- Steel door over a chamber's mouth; it carries three small glass doors, one for each shelf.
- Datum: the mouth's centre; depth from the cabinet's front frame. Door face 12 mm in front of it.
- Width is limited by hinge forks at x = -269 and a latch keeper at x = 268.5.
- Two hinge leaves lie on its face, reaching in to x = -249, at z = ±261.
- One latch, at x = 252, z = 0; its bush needs a 9 mm hole.
- The chamber's seal touches the rear face along a band at x = ±(226.7 to 228.5), z = ±(291.7 to 293.5), with a light push all round.
- Window seals leave 436 x 165 mm free, centred at z = 0 and ±195. They take 2.5 mm a side in the cut, and 5.5 mm a side on the rear face.
- Glass doors: 1.1 kg each.
- 180 °C, humidity, ethanol.
- 1,000 a year.

A single latch and two hinges must press the seal evenly, so the door has to be stiff although most of it is window. I take 1.9 mm 304, which bears the heat and the wiping, and fold all four edges back to a depth of 10 mm. They end 2 mm short of the front frame.

The panel is 534 x 672 mm, 1.5 mm clear of the keeper and 2 mm clear of the forks. The three cuts are 441 x 170 mm with 18.5 mm corners, to suit the window seals. They can hardly be wider: the window seal's rear edge reaches x = 223.5 and the chamber's seal lands from 226.7.

Only 25 mm of metal remains between windows, so a separate rib is welded on edge behind each of these rails. Laser cutting and folding need no special tool. The door is polished once its hinges and keepers are welded on.

The part in build123d (millimetres):

```python
"""Inner door, centred on the mouth: y is the brief's height z; here z points at the user, from the door's face, 12 mm in front of the front frame."""

from itertools import pairwise
from build123d import *

THICK = 1.9
INNER_W = 534
INNER_H = 672
WINDOW_W, WINDOW_H, WINDOW_R, WINDOW_WEB, WINDOWS = 436, 165, 16, 2.5, (195, 0, -195)
INNER_KNOB = 252
BUSH_HOLE = 9


def down(x, y, z):
    return Location((x, y, z), (180, 0, 0))


def mid(length):
    return -length / 2, length / 2


def holes(places, d, depth=4):
    with Locations(*places):
        Cylinder(d / 2, 2 * depth, mode=Mode.SUBTRACT)


def bent(plane, points, t, span, r=None):
    """A bent strip: points follow one face, the metal lies to their left, and span runs along the plane's axis."""
    r, way, face = r or t, sum(plane.z_dir), [Vector(p) for p in points]
    left = [(b - a).normalized().rotate(Axis.Z, 90) for a, b in pairwise(face)]
    back = [p + (m + n) * (t / (1 + m.dot(n))) for p, m, n in zip(face, [left[0], *left], [*left, left[-1]])]
    with BuildPart() as strip:
        with BuildSketch(plane.offset(way * span[0])) as section:
            Polygon(*face, *back[::-1], align=None)
            for p, q, (m, n) in zip(face[1:], back[1:], pairwise(left)):
                for corner, radius in zip((p, q), (r + t, r) if m.cross(n).Z > 0 else (r, r + t)):
                    fillet(section.vertices().sort_by_distance(corner)[0], radius)
        extrude(amount=way * (span[1] - span[0]))
    return strip.part


def channel(plane, width, legs, t, span, r=None):
    """A U whose back lies on the plane's first axis."""
    return bent(plane, [(-width / 2, legs), (-width / 2, 0), (width / 2, 0), (width / 2, legs)], t, span, r)


def pan(w, l, depth, t):
    return channel(Plane.XZ, w, depth, t, mid(l - 4 * t)) + channel(Plane.YZ, l, depth, t, mid(w - 4 * t))


def slab(w, l, r, t):
    with BuildPart() as p:
        with BuildSketch():
            RectangleRounded(w, l, r)
        extrude(amount=t)
    return p.part


with BuildPart() as p:
    add(down(0, 0, 0) * pan(INNER_W, INNER_H, 10, THICK))
    with Locations(*[down(0, z, 0) for z in WINDOWS]):
        add(slab(WINDOW_W + 2 * WINDOW_WEB, WINDOW_H + 2 * WINDOW_WEB, WINDOW_R + WINDOW_WEB, THICK), mode=Mode.SUBTRACT)
    holes([(INNER_KNOB, 0)], BUSH_HOLE)

result = p.part
```
